This part carries the drive for a spray gun's rotation down the inside of a robot's hollow wrist, between two bevel gears, with 4 Nm rated and 6 Nm peak in both directions. Measured down the neck from the upper gear's apex, the gears' bores lie from 12 to 25 mm and from 75 to 88 mm; each is 8.03 mm with a flat 2.8 mm from the axis, is bonded on, and is drawn home by a washer on its outer end. Between them are a plain bush of 8.03 mm bore from 25.1 to 33.1 mm, a 9 mm passage and a ball bearing of 8 mm bore from 70 to 75 mm; 120 are needed a year.

The bearings and gears all ask for 8 mm, so the spindle is one straight ground rod without shoulders. It runs from 12.5 to 87.5 mm, 75 mm in all. Each end stops 0.5 mm inside its gear, so that the washer pulls on the gear and not on the rod.

A flat 1.2 mm deep and 12.5 mm long at each end matches the gear bores. It carries torque by shape, and the bond takes up the play when the drive reverses. The flats stop where the bush and the bearing begin, which leaves those running places round.

Each end has an M3 thread 8 mm deep for the washer's screw. This is the weakest section: taken as 6.8 mm round with a 3 mm hole, it sees about 100 MPa at 6 Nm. 42CrMo4 bears that in both directions with a good margin. The flats are milled first, and grinding then removes their burrs and sets the diameter.

CAD program (build123d, mm):

```python
"""Spindle. Takes the drive of axis 6 down the neck."""

from build123d import *

LEAD_IN = 0.5  # chamfer on the edges of turned pieces
PITCH = {3: 0.5, 4: 0.7, 5: 0.8, 6: 1, 8: 1.25, 10: 1.5, 12: 1.75, 16: 1.5, 20: 1.5, 30: 1.5, 32: 1.5}
NECK = 100
SPINDLE = 8
SPINDLE_END = 12.5
SPINDLE_SEAT = 25
FLAT = 1.2
FLIP = Rot(180, 0, 0)
HANGING = (Align.CENTER, Align.CENTER, Align.MAX)


def half_section(outside, inside=None, edge=LEAD_IN):
    """What is revolved to a turned piece. outside, inside: z, diameter, z, diameter, ... z, with z rising; a pair of diameters is a cone. Square outer edges get a chamfer."""
    def chain(steps):
        ends = [(d if isinstance(d, tuple) else (d, d), z0, z1) for z0, d, z1 in zip(steps[::2], steps[1::2], steps[2::2])]
        points = [Vector(d / 2, z) for pair, z0, z1 in ends for d, z in zip(pair, (z0, z1))]
        return [p for p, q in zip(points, points[1:] + [None]) if q is None or p != q]

    corners, points = chain(outside) + chain(inside or (outside[0], 0, outside[-1]))[::-1], []
    for before, here, after in zip(corners[-1:] + corners[:-1], corners, corners[1:] + corners[:1]):
        u, v = (here - before).normalized(), (after - here).normalized()
        broken = edge and here.X > 0 and u.cross(v).Z > 0.999 and min((here - before).length, (after - here).length) > 2.4 * edge
        points += [here - u * edge, here + v * edge] if broken else [here]
    with BuildSketch(Plane.XZ) as sketch:
        Polygon(*points, align=None)
    return sketch.sketch


def holes(places, diameter, depth):
    with Locations(*places):
        Cylinder(diameter / 2, depth, align=HANGING, mode=Mode.SUBTRACT)


def tapped(places, size, depth):
    """Blind threads; the core hole runs three pitches deeper."""
    holes(places, size, depth)
    holes(places, size - PITCH[size], depth + 3 * PITCH[size])


def block(x, y, z, mode=Mode.ADD):
    """A box between the pairs x, y and z."""
    with Locations((sum(x) / 2, sum(y) / 2, sum(z) / 2)):
        Box(abs(x[1] - x[0]), abs(y[1] - y[0]), abs(z[1] - z[0]), mode=mode)


with BuildPart() as spindle:
    revolve(half_section((SPINDLE_END, SPINDLE, NECK - SPINDLE_END), edge=0.3))
    for low, high in ((SPINDLE_END, SPINDLE_SEAT), (NECK - SPINDLE_SEAT, NECK - SPINDLE_END)):
        block((SPINDLE / 2 - FLAT, SPINDLE), (-SPINDLE, SPINDLE), (low, high), Mode.SUBTRACT)
    tapped([Pos(0, 0, SPINDLE_END) * FLIP, Pos(0, 0, NECK - SPINDLE_END)], 3, 8)

result = spindle.part
```
